The lower wall of a warehouse robot needs a coloured outer skin that takes the scuffs. One design must serve the front and the rear, which makes 600 a year.

All heights are above the floor, with lengths from the wheel axle. The skin is bonded to an upright black wall whose face lies 4.1 mm inside the body's outline. That outline has sides 385 mm from the centre line, corners of radius 160 and ends bowed to 1,100, at 475 mm. The floor plate's top is at 28. The wheels are 200 mm in diameter.

Keep clear of:
- scanner slots and charging windows in the end panel, from 54 up, over the whole bow
- a stop button 30 mm across, 147 high, on one front corner
- light strips on the sides, lower edge at 142

Like the wall behind it, the skin is curved in plan and straight in height. I cut it flat from through-coloured 4 mm ABS, so scratches don't show another colour, and bend it hot over a form. With the 0.1 mm of adhesive it ends flush with the outline.

It starts at 28, level with the top of the floor plate. The top is at 129, 3 mm under the stop button's rim and well below the lights. Across the end it drops to 54, which frees the scanner slots and charging windows.

The step between the two heights is a slant round each corner: the gap is 554 mm wide at 54 and about 656 at 129. A slant makes the inner corners blunt, so a crack starts less easily when a box hits them. Both halves mirror each other, so the same piece fits either end. At the wheels it is cut to a radius of 110.

CAD program (CadQuery, mm):

```python
"""Skirt."""

import math
import cadquery as cq


def polar(radius, angle, x=0, y=0):
    return (x + radius * math.cos(math.radians(angle)), y + radius * math.sin(math.radians(angle)))


LENGTH, WIDTH, END_R, CORNER_R = 950, 770, 1100, 160
BLEND = 5  # a short flat between corner and bow
END_X = LENGTH / 2 - END_R
END_ANGLE = math.degrees(math.asin((WIDTH / 2 - CORNER_R) / math.hypot(END_R - CORNER_R, BLEND)) - math.atan2(BLEND, END_R - CORNER_R))
CORNER = polar(BLEND, END_ANGLE + 90, *polar(END_R - CORNER_R, END_ANGLE, END_X))
BASE_Z, BASE_T = 22, 6
FLOOR = BASE_Z + BASE_T
SKIRT_T = 4
SKIRT_TOP = 129
BAND_END = 62
PANEL_Z, PANEL_RAMP = 54, (19, 40)  # the skirt dips for the end panel between these angles of the corner
ARCH_R = 110
WHEEL_D = 200
AXLE_Z = WHEEL_D / 2


def plan(inset=0):
    """One end of the body's outline, seen from above."""
    side = WIDTH / 2 - inset
    bow_x, bow_y = polar(END_R - inset, END_ANGLE, END_X)
    start_x, start_y = polar(CORNER_R - inset, END_ANGLE, *CORNER)
    mid_x, mid_y = polar(CORNER_R - inset, (END_ANGLE + 90) / 2, *CORNER)
    return (
        cq.Workplane("XY", origin=(0, 0, FLOOR))
        .moveTo(BAND_END, -side)
        .lineTo(CORNER[0], -side)
        .threePointArc((mid_x, -mid_y), (start_x, -start_y))
        .lineTo(bow_x, -bow_y)
        .threePointArc((LENGTH / 2 - inset, 0), (bow_x, bow_y))
        .lineTo(start_x, start_y)
        .threePointArc((mid_x, mid_y), (CORNER[0], side))
        .lineTo(BAND_END, side)
        .close()
    )


def wheel_arches():
    return cq.Workplane("XZ").center(0, AXLE_Z).circle(ARCH_R).extrude(LENGTH, both=True)


def wall(inset, thickness, top):
    """One end's wall, from wheel to wheel."""
    return (
        plan(inset).extrude(top - FLOOR)
        .cut(plan(inset + thickness).extrude(top - FLOOR))
        .cut(wheel_arches())
    )


low, high = PANEL_RAMP
ramp = (
    cq.Workplane("XY", origin=(*CORNER, PANEL_Z))
    .polyline([(0, 0), polar(2 * CORNER_R, -high), polar(2 * CORNER_R, low)])
    .close()
    .twistExtrude(SKIRT_TOP - PANEL_Z, high - low)
)
panel = (
    cq.Workplane("XY", origin=(LENGTH / 2, 0, PANEL_Z))
    .box(CORNER_R, 2 * CORNER[1], SKIRT_TOP, centered=(True, True, False))
)
skirt = wall(0, SKIRT_T, SKIRT_TOP).cut(panel).cut(ramp).cut(ramp.mirror("XZ"))

result = skirt
```
